- Job: hold two flat centre plates of a camera drone apart at their rims, between the arms.
- Plates: each 2.5 mm thick, facing surfaces 45 mm apart, with one 3.2 mm hole on the spacer's axis. An M3 x 8 button screw comes through each plate from outside.
- Room: the plates' edge is 9 mm from the axis, and nothing may stick out past it.
- Load: someone lifts the 4.5 kg craft by the upper plate's rim, so 45 N of pull on one spacer.
- Outdoors, dry, with vibration from the motors.
- 900 a year.

The spacer has to set one length and take a screw at each end, so it is a plain rod turned from 6061-T6 bar. Its 45 mm length is the plate gap.

The diameter is 6 mm. That leaves 1.5 mm of wall round an M3 thread and a flat ring for the plate to sit on, and stays well inside the rim. The screw reaches 8 - 2.5 = 5.5 mm into the rod. The threads are 7 mm deep and drilled 1.5 mm deeper, so the screw clamps the plate before it runs out of thread.

Across the threaded section about 21 mm² remains, so 45 N gives only 2 MPa. A tube with a long through-screw would need a longer screw and a nut, and the upper plate could not come off alone. The ends have 0.3 mm chamfers.

The model, in CadQuery:

```python
"""Plate spacer."""

from math import radians, tan
import cadquery as cq

TAP_DRILL = {2.5: 2.05, 3: 2.5, 4: 3.3, 5: 4.2}
THREAD_DEPTH = 7  # blind M3 threads
RUN_OUT = 1.5  # drilled beyond a blind thread
PLATE_GAP = 45
SPACER_D = 6


def blind_thread(size=3, depth=THREAD_DEPTH):
    drill_r = TAP_DRILL[size] / 2
    drill_depth = depth + RUN_OUT
    return (
        cq.Workplane("XZ")
        .polyline([
            (0, 0),
            (size / 2, 0),
            (size / 2, -depth),
            (drill_r, -depth),
            (drill_r, -drill_depth),
            (0, -drill_depth - drill_r / tan(radians(59))),
        ])
        .close()
        .revolve(360, (0, 0), (0, 1))
    )


diameter = SPACER_D
length = PLATE_GAP

rod = (
    cq.Workplane("XY")
    .circle(diameter / 2)
    .extrude(length)
    .edges("%CIRCLE")
    .chamfer(0.3)
    .cut(blind_thread().rotate((0, 0, 0), (1, 0, 0), 180))
    .cut(blind_thread().translate((0, 0, length)))
)

result = rod
```
